Each side of our slope mower has a removable sheet-steel wing, 2 mm thick. Its outer side is still open and needs closing. Cooling air should also enter there, through about 100 cm², behind a mesh added later.

Coordinates are y rearward and z up. In side view the wing's outer surface runs (−410, 345), (−395, 464), (−300, 510), (172, 556), (280, 492), (288, 435). Its inside bend radius is 40 mm at the third point and 32 mm at the fourth and fifth.

Below, the part must clear a frame rim whose top runs (−376, 346), (−86, 509), (140, 523). Behind the rim's end stands the frame's side plate, on which the part lies flat. Two M6 threads in that plate, at (−388, 371) and (205, 507), hold the wing's side down.

Ahead of y −377 the side plate blocks the way to the engine up to z 383. Make 600 a year, left and right alike if possible.

The part lies flat against the side plate, so it can be a flat blank: 2 mm DC01, laser-cut, welded to the wing and coated with it. Without any fold, the same blank turned over serves the other side.

The upper edge follows the wing about 2 mm inside its outer surface, just under the skin, with corner radii of 40, 32 and 32 mm to match the bends. That leaves a narrow, even joint to weld. The lower edge keeps 1 mm above the rim, so the wing drops into place without scraping the frame's paint.

The air window fills the open triangle above the rim, with corners at (−372, 366), (−365, 436), (−325, 470), (−240, 494) and (−135, 499). Its area is 115 cm². Its lower side runs parallel to the rim and leaves a band of 14 mm, which keeps the edge stiff and gives the mesh a place to be fixed. Two 6.6 mm holes take the M6 screws.

CAD program (OpenSCAD, mm):

```openscad
/*
Wing side. Its x and y are the machine's y and z; its thickness runs along the program's z.
*/

$fn = 96;

RIM = [[-376, 346], [-86, 509], [140, 523]];
SKIN = 2;
WING_R = 40;
WING_TAIL_R = 32;
WING_EDGE = [[-395, 464], [-300, 510], [172, 556], [280, 492], [288, 435]];  // its outer edge
WING_CHIN = [-410, 345];
SIDE_WINDOW = [[-372, 366], [-365, 436], [-325, 470], [-240, 494], [-135, 499]];
SIDE_SCREWS = [[-388, 371], [205, 507]];
CLEAR_M6 = 6.6;
ARC_STEPS = 16;
eps = 0.01;

function unit(v) = v / norm(v);

// The direction to the right of a side, which is inward on a clockwise outline.
function way(a, b) = unit([b.y - a.y, a.x - b.x]);

// A clockwise outline with each side moved in by its own distance.
function inward(points, by) =
    let (n = len(points))
    [for (k = [0 : n - 1])
        let (
            j = (k + n - 1) % n,
            u = way(points[j], points[k]),
            v = way(points[k], points[(k + 1) % n]),
            c = u * v
        )
        points[k] + (u * (by[j] - c * by[k]) + v * (by[k] - c * by[j])) / (1 - c * c)];

// The arc that rounds corner p, on the way from a to b.
function rounded(a, p, b, r) =
    let (
        u = unit(a - p),
        v = unit(b - p),
        half = acos(u * v) / 2,
        centre = p + unit(u + v) * r / sin(half),
        start = p + u * r / tan(half) - centre,
        from = atan2(start.y, start.x),
        sweep = sign(cross(p - a, b - p)) * (180 - 2 * half)
    )
    [for (i = [0 : ARC_STEPS])
        let (t = from + sweep * i / ARC_STEPS)
        centre + r * [cos(t), sin(t)]];

top = inward(concat([WING_CHIN], WING_EDGE), [1.9, 2.4, 2.2, 2.2, 2.2, 0]);
foot = [
    [WING_EDGE[4].x - 2.2, WING_EDGE[4].y],
    [190, WING_EDGE[4].y],
    [184, 492],
    RIM[2] + [8, 1],
    RIM[2] + [0, 1],
    RIM[1] + [0, 1],
    RIM[0] - [2, 0],
    [-402, 340]
];

module outline() {
    polygon(concat(
        [top[0]],
        rounded(top[0], top[1], top[2], 3),
        rounded(top[1], top[2], top[3], WING_R),
        rounded(top[2], top[3], top[4], WING_TAIL_R),
        rounded(top[3], top[4], foot[0], WING_TAIL_R),
        foot
    ));
}

module window() {
    offset(r = 2) offset(delta = -2) polygon(SIDE_WINDOW);
}

module side() {
    difference() {
        linear_extrude(SKIN) outline();
        translate([0, 0, -eps]) linear_extrude(SKIN + 2 * eps) window();
        for (p = SIDE_SCREWS)
            translate([p.x, p.y, -eps]) cylinder(d = CLEAR_M6, h = SKIN + 2 * eps);
    }
}

side();
```
